We need the large gear that turns the hollow input of a robot's waist reducer. Measure from the input's end face, which is 104 mm across, with a 70 mm spigot through it and six M5 threads on a 90 mm circle. The spigot measures 69.94 mm up to 20 mm, and 70.02 mm above that.

The driving pinion has 32 teeth of module 1.5, stands 105 mm off the axis and covers -1 to 17 mm. The gear must have 108 teeth. Above it, a 70 x 90 x 10 ball bearing sits on the same spigot from 20 mm; its inner ring is 76.4 mm across and must be supported by the gear. The housing leaves a 172 mm bore and has its roof at 19 mm, open round the bearing.

Peak torque is 38 N m, at up to 920 rpm, in grease. Service must be able to draw the gear off. Yearly need: 1,500.

108 teeth of module 1.5 make the gear 165 mm across, which leaves 3.5 mm to the housing. I make it 16 mm wide, inside the pinion's width. The tooth force is 38 / 0.081 = 470 N, only about 45 MPa at the root, so wear decides the material: 16MnCr5, turned from hollow bar, hobbed and case hardened. The 70 mm bore is ground after hardening, so that it fits the spigot. On its way it must pass the bearing's seat, which is 0.02 mm larger than the bore, so the gear is warmed by 60 K before it goes on; that opens the bore by 0.05 mm.

A hub 76 mm across rises to 20 mm and bears on the bearing's inner ring alone. The roof is only 3 mm above the teeth, too little for M5 heads 5 mm high, so the six holes are counterbored 8 deep. Three M8 threads on a 130 mm circle take a puller.

The part in build123d (millimetres):

```python
"""Centre gear."""

import math
from typing import NamedTuple
from build123d import *

UP = (0, 0, 1)
PITCH = {3: 0.5, 4: 0.7, 5: 0.8, 6: 1, 8: 1.25, 10: 1.5, 12: 1.75, 14: 2, 16: 2, 24: 3}
CLEAR = {3: 3.4, 4: 4.5, 5: 5.5, 6: 6.6, 8: 9, 10: 11, 12: 13.5, 14: 15.5, 16: 18}
LEAD_IN = 0.5
BACKLASH = 0.08  # off each hobbed tooth


class Holes(NamedTuple):
    """Like holes: their mouths, the way out of the metal, diameter, depth, tapped length, counterbore (diameter, depth), reamed length."""
    at: list
    out: tuple
    d: float
    depth: float
    thread: float = 0
    sink: tuple = (0, 0)
    reamed: float = 0


class Cycloidal(NamedTuple):
    """A cycloidal reducer, measured from its output face: diameters, the flange's two faces, length, and both screw rings."""
    output: float
    body: float
    flange: float
    faces: tuple
    length: float
    bore: float
    case_holes: list
    case_screw: int
    output_holes: list
    output_screw: int


def polar(r, degrees, centre=(0, 0)):
    return centre[0] + r * math.cos(math.radians(degrees)), centre[1] + r * math.sin(math.radians(degrees))


def ring(d, count, start=0, centre=(0, 0)):
    return [polar(d / 2, start + 360 * k / count, centre) for k in range(count)]


def on_z(z, points):
    return [(x, y, z) for x, y in points]


RV_50C = Cycloidal(150, 182, 222, (24, 48), 68, 70, ring(208, 8, 7.5), 10, ring(118, 9), 10)
CENTRE_GEAR = 108
GEAR_1_MODULE = 1.5
GEAR_1_W = 16
CENTRE_SCREWS = ring(90, 6)
CENTRE_BLANK = [(GEAR_1_MODULE * (CENTRE_GEAR + 2), 0, GEAR_1_W), (76, GEAR_1_W, 20)], [(RV_50C.bore, 0, 20)]
CENTRE_HOLES = Holes(on_z(GEAR_1_W, CENTRE_SCREWS), UP, CLEAR[5], GEAR_1_W, sink=(9.5, 8))
PULLER_HOLES = Holes(on_z(GEAR_1_W, ring(130, 3, 30)), UP, 8, GEAR_1_W, GEAR_1_W)


def level(z):
    return Plane.XY.offset(z)


def disc(r, centre=(0, 0)):
    return Face(Wire.make_circle(r, Plane((centre[0], centre[1], 0))))


def pad(plane, outline, height, draft=0, edge=0):
    """An outline raised from a plane (sunk, if the height is negative), with draft and a rounded far edge."""
    with BuildPart() as p:
        extrude(outline, abs(height), taper=draft)
        if edge:
            fillet(p.faces().sort_by(Axis.Z)[-1].edges(), edge)
    solid = p.part.solid()
    return (solid.mirror(Plane.XY) if height < 0 else solid).moved(plane.location)


def turned(profile, plane=Plane.XY):
    """A profile of (radius, height) points revolved about a plane's normal."""
    face = Face(Wire.make_polygon([(r, 0, z) for r, z in profile]))
    return Solid.revolve(face, 360, Axis.Z).moved(plane.location)


def stepped(outside, inside=(), edge=LEAD_IN):
    """The profile of a turned piece from its steps (diameter, from, to), with every outside corner chamfered."""
    points = [(d / 2, z) for d, a, b in outside for z in (a, b)]
    points += [(d / 2, z) for d, a, b in inside or [(0, outside[0][1], outside[-1][2])] for z in (a, b)][::-1]
    out = []
    for a, b, c in zip(points[-1:] + points, points, points[1:] + points[:1]):
        convex = (b[0] - a[0]) * (c[1] - b[1]) - (b[1] - a[1]) * (c[0] - b[0]) > 0
        if convex and b[0] and edge and min(math.dist(a, b), math.dist(b, c)) > 2 * edge:
            out += [(b[0] + (q[0] - b[0]) * edge / math.dist(q, b), b[1] + (q[1] - b[1]) * edge / math.dist(q, b)) for q in (a, c)]
        else:
            out.append(b)
    return out


def cut(*solids):
    add(list(solids), mode=Mode.SUBTRACT)


def drill(*patterns):
    """Drills, counterbores and taps the piece that is being built. Blind holes end in the drill's point."""
    tools = []
    for h in patterns:
        r, sized = (h.d - (PITCH[h.d] if h.thread else 0.2)) / 2, h.thread + h.reamed
        profile = [(0, 0), (h.sink[0] / 2, 0), (h.sink[0] / 2, -h.sink[1]), (h.d / 2, -h.sink[1])] if h.sink[0] else [(0, 0), (h.d / 2, 0)]
        if 0 < sized < h.depth:
            profile += [(h.d / 2, -sized), (r, -sized), (r, -h.depth), (0, -h.depth - r * math.tan(math.radians(20)))]
        else:
            profile += [(h.d / 2, -h.depth), (0, -h.depth)]
        tools += [turned(profile, Plane(p, z_dir=h.out)) for p in h.at]
    cut(*tools)


def gear_outline(module, teeth):
    """Involute teeth of 20 degrees, the first on the x axis."""
    pitch = module * teeth / 2
    base, root, tip = pitch * math.cos(math.radians(20)), pitch - 1.25 * module, pitch + module

    def half(r):
        roll = [math.tan(a) - a for a in (math.radians(20), math.acos(min(base / r, 1)))]
        return math.degrees((math.pi * module / 2 - BACKLASH) / (2 * pitch) + roll[0] - roll[1])

    start, edges = max(base, root), []
    for k in range(teeth):
        a = 360 * k / teeth
        for s in (-1, 1):
            edges.append(Edge.make_three_point_arc(*(polar(r, a + s * half(r)) for r in (start, pitch, tip))))
            if root < start:
                edges.append(Edge.make_line(polar(root, a + s * half(root)), polar(start, a + s * half(start))))
        edges.append(Edge.make_three_point_arc(*(polar(tip, a + s * half(tip)) for s in (-1, 0, 1))))
        edges.append(Edge.make_line(polar(root, a + half(root)), polar(root, a + 360 / teeth - half(root))))
    face = Face(Wire(edges))
    return face if face.normal_at().Z > 0 else -face


with BuildPart() as p:
    add(turned(stepped(*CENTRE_BLANK)))
    cut(pad(level(0), disc(90) - gear_outline(GEAR_1_MODULE, CENTRE_GEAR), GEAR_1_W))
    drill(CENTRE_HOLES, PULLER_HOLES)

result = p.part
```
